- Fork that holds a drone's 237 g camera and turns about the roll axis. Datum: where roll and tilt axes cross; x left, y back, z up.
- Roll motor, behind: a magnet ring 28 mm across lies at y 54.5 to 61.5 and must run true to a 6.01 mm hollow shaft that ends at y 50.5 and is pressed in. A fixed lug at the top, 14° wide, reaches forward to y 60.3 at 14.6 to 17 mm radius and must stop roll at ±45°.
- Tilt motor: flange on a face at x 41, 24 mm pilot, three M2 screws on a 28.6 mm circle. Its driven cup turns from x 36.4 inward, and needs a fixed stop behind the tilt axis, 14° wide, at 14.6 to 17 mm radius and reaching in to x 34.8.
- Right side: flanged bearing, 10 mm outside and 3 mm wide, at x -41.
- The camera is 58 mm wide and sweeps a 42.1 mm radius about the tilt axis.
- Leads run from the roll shaft to the tilt motor, whose cap takes them in at x 41, y 22.
- A balance weight, 3.4 x 17 x 13 mm, sits at x -37.5, y 30.
- Rain; 20,000 a year.

Both motor seats and the bearing must keep their places on one stiff part, so the yoke is a single die casting in A380. Magnesium would be lighter but dearer.

The fork's back wall starts at y 44.5, which leaves 2.4 mm behind the sweeping camera. The arms are 22 mm high and swell to a 35 mm ring at the tilt motor and a 24 mm hub at the bearing. The ring is 4 mm thick, 0.6 mm clear of the camera's cup.

A groove, open below, runs through the back and both arms. The hollow shaft opens straight into it. On the left it takes the leads to the tilt motor, and on the right it holds the balance weight.

At the back, a cup 32.4 mm across takes the magnets. Its bore and the 5.97 mm shaft hole are cut in one set-up, so the magnets run true and the shaft presses in by 0.04 mm. The cup's rim is cut back over 104°, which with the 14° lug gives ±45°. Another lug stands on the tilt ring.

The model, in build123d:

```python
"""Roll yoke, in the drone's own axes: the brief's datum lies at (0, TILT_Y, TILT_Z), and x, y and z point the same way."""

import math
from build123d import *

CUT, KEEP = Mode.SUBTRACT, Mode.INTERSECT
SIDES = (1, -1)
DRAFT = 1
GATE_FLAT = 0.3
BEARING_PLAY = 0.02
TILT_Y = -169
TILT_Z = -85
ROLL_Y = -102.5
TILT_X = 41
ROLL_RANGE = (-45, 45)
STOP_R, STOP_HALF, STOP_TOP = (14.6, 17), 7, 6.2  # a lug on each fixed ring runs in a cut-back of the driven cup
RING_D = 35
RING_T = 4
RING_BORE = 24
GIMBAL_PCD = 28.6
CUP_D = 32.4
CUP_CORE = 26.8
CUP_BORE = 28.04
CUP_Z = (4.6, 12)
GIMBAL_BEARING = (6, 10, 3)
CABLE_HOLE_R = 22
CABLE_HOLE = 4.9
PRESSED_BORE = 5.97
YOKE_H, YOKE_IN, YOKE_BACK, IDLER_D = 22, 34, (-124.5, -114.5), 24


def outline(points, grow=0.0):
    """A closed anticlockwise outline through (u, v, corner radius), moved outward by grow."""
    spots = [Vector(*p[:2]) for p in points]
    if sum(a.cross(b).Z for a, b in zip(spots, spots[1:] + spots[:1])) < 0:
        return outline(points[::-1], grow)
    corners = []
    for k, spot in enumerate(spots):
        into, onward = (spot - spots[k - 1]).normalized(), (spots[(k + 1) % len(spots)] - spot).normalized()
        turn = math.atan2(into.cross(onward).Z, into.dot(onward))
        out = Vector((into + onward).Y, -(into + onward).X).normalized()
        spot += out * (grow / math.cos(turn / 2))
        radius = max(points[k][2] + math.copysign(1, turn) * grow, 0.2) if len(points[k]) > 2 and points[k][2] else 0
        reach, bulge = radius * math.tan(abs(turn) / 2), math.copysign(radius / math.cos(turn / 2) - radius, turn)
        corners.append((spot - into * reach, spot - out * bulge, spot + onward * reach))
    edges = []
    for corner, following in zip(corners, corners[1:] + corners[:1]):
        if (corner[0] - corner[2]).length > 1e-6:
            edges.append(Edge.make_three_point_arc(*corner))
        edges.append(Edge.make_line(corner[2], following[0]))
    return Wire(edges)


def prism(points, start, end, draft=0.0, grow=0.0, at=Plane.XY):
    """An outline drawn at start and carried to end, narrowing by the draft."""
    first = at * Pos(0, 0, start) * outline(points, grow)
    if not draft:
        return Solid.extrude(Face(first), (at * Pos(0, 0, end)).position - (at * Pos(0, 0, start)).position)
    return Solid.make_loft([first, at * Pos(0, 0, end) * outline(points, grow - abs(end - start) * math.tan(math.radians(draft)))], ruled=True)


def span(u0, u1, v0, v1, radius=0):
    return [(u0, v0, radius), (u1, v0, radius), (u1, v1, radius), (u0, v1, radius)]


def both(half):
    """An outline from its half at +u."""
    return [*half, *((-p[0], *p[1:]) for p in half[::-1] if p[0])]


def spun(profile, centre=(0, 0), at=Plane.XY):
    """A solid of revolution from (radius, height, corner radius)."""
    return at * Pos(*centre) * Solid.revolve(Face(Plane.XZ * outline(profile)), 360, Axis.Z)


def peg(d, start, end, centre=(0, 0), draft=0.0, at=Plane.XY):
    """A round boss or hole of diameter d at start, narrowing by the draft toward end."""
    return spun([(0, start), (d / 2, start), (d / 2 - abs(end - start) * math.tan(math.radians(draft)), end), (0, end)], centre, at)


def sector(radii, angles, heights, at):
    return at * Rot(0, 0, angles[0]) * Solid.revolve(Face(Plane.XZ * outline(span(*radii, *heights))), angles[1] - angles[0], Axis.Z)


def polar(radius, angle):
    return radius * math.cos(math.radians(angle)), radius * math.sin(math.radians(angle))


SIDE = Plane.YZ
ALONG_X = {s: Rot(0, 90 * s, 0) for s in SIDES}
ALONG_Y = {s: Rot(-90 * s, 0, 0) for s in SIDES}
GIMBAL_SCREWS = [polar(GIMBAL_PCD / 2, a) for a in (60, 180, 300)]
ROLL = Pos(0, ROLL_Y, TILT_Z) * ALONG_Y[-1] * Rot(0, 0, 90)
TILT = Pos(TILT_X, TILT_Y, TILT_Z) * ALONG_X[-1] * Rot(0, 0, 90)


def magnet_cup(at):
    """The cup for a joint's magnet ring in the driven link, as cast."""
    return peg(CUP_CORE, CUP_Z[1], CUP_Z[0] - 1, draft=-1.5, at=at)


def stator_way(at):
    return peg(RING_BORE - 0.8, RING_T + 0.5, -1, draft=-2, at=at)


def seat_holes(at):
    """What is cut in a fixed link's ring after casting: the pilot bore and three M2 threads."""
    return [peg(RING_BORE, -1, RING_T + 0.3, at=at), *(peg(2, -1, RING_T + 0.3, c, at=at) for c in GIMBAL_SCREWS)]


def stop_lug(at):
    slope = math.tan(math.radians(STOP_HALF))
    return prism([(r, k * r * slope) for k in SIDES for r in STOP_R[::k]], RING_T - 1, STOP_TOP, at=at)


def stop_way(at, limits):
    """The cut-back in a cup's rim, whose ends meet the lug."""
    return sector((CUP_CORE / 2 - 1, STOP_R[1] + 2), (-limits[1] - STOP_HALF, STOP_HALF - limits[0]), (CUP_Z[0] - 0.5, STOP_TOP + 0.4), at)


def rotor_seat(at, depth, d=PRESSED_BORE):
    """The magnet ring's bore and the shaft's hole, cut in one set-up so that the ring runs true."""
    return peg(CUP_BORE, CUP_Z[1], CUP_Z[0] - 1, at=at) + peg(d, CUP_Z[1], CUP_Z[1] + depth, at=at)


IDLER = Pos(-TILT_X, TILT_Y, TILT_Z) * ALONG_X[1]
YOKE_NOSE, GROOVE_TOP = TILT_Y - RING_D / 2 + GATE_FLAT, TILT_Z + 3.4


def yoke_groove():
    """The cable's way from the roll shaft to the tilt motor, open below"""
    back, rear = YOKE_BACK
    way = both([(30.5, back + 1.4, 2), (YOKE_IN + 1.5, -129), (YOKE_IN + 1.5, TILT_Y + 20, 1), (TILT_X - 1.5, TILT_Y + 20, 1), (TILT_X - 1.5, -127, 2), (32, rear - 4, 2)])
    return prism(way, GROOVE_TOP, TILT_Z - YOKE_H, -1.5, -0.15)


def yoke_cable_hole():
    return peg(CABLE_HOLE, -1, 3, (CABLE_HOLE_R, 0), 2, TILT)


def idler_way():
    return peg(GIMBAL_BEARING[1] - 1.6, RING_T + 1, -1, draft=-2, at=IDLER)


def yoke_casting():
    back, rear = YOKE_BACK
    inner = TILT_X - RING_T
    plan = both([(33, rear, 5), (TILT_X + 0.4, -125.5, 5), (TILT_X + 0.4, YOKE_NOSE), (inner, YOKE_NOSE), (inner, TILT_Y + 17), (YOKE_IN, TILT_Y + 19), (YOKE_IN, -129.5, 2), (29.5, back, 2)][::-1])
    with BuildPart() as yoke:
        add([prism(plan, TILT_Z, TILT_Z + k * 19, DRAFT) for k in SIDES])
        bar = prism(span(TILT_Y, -100, TILT_Z - YOKE_H / 2, TILT_Z + YOKE_H / 2), -TILT_X, TILT_X, at=SIDE)
        hubs = [peg(RING_D, 0, 5, at=TILT), peg(IDLER_D, 0, 5, at=IDLER), peg(CUP_D, CUP_Z[1], CUP_Z[1] + 2.2, at=ROLL)]
        add(bar.fuse(*hubs), mode=KEEP)
        add(peg(CUP_D, CUP_Z[1] + 2, CUP_Z[0], at=ROLL))
        add([magnet_cup(ROLL), stop_way(ROLL, ROLL_RANGE), stator_way(TILT), yoke_groove(), yoke_cable_hole(), idler_way()], mode=CUT)
        add(stop_lug(TILT))
    return yoke.part


with BuildPart() as yoke:
    add(yoke_casting())
    add([rotor_seat(ROLL, 6), *seat_holes(TILT), peg(GIMBAL_BEARING[1] + BEARING_PLAY, -1, RING_T + 0.3, at=IDLER)], mode=CUT)

result = yoke.part
```
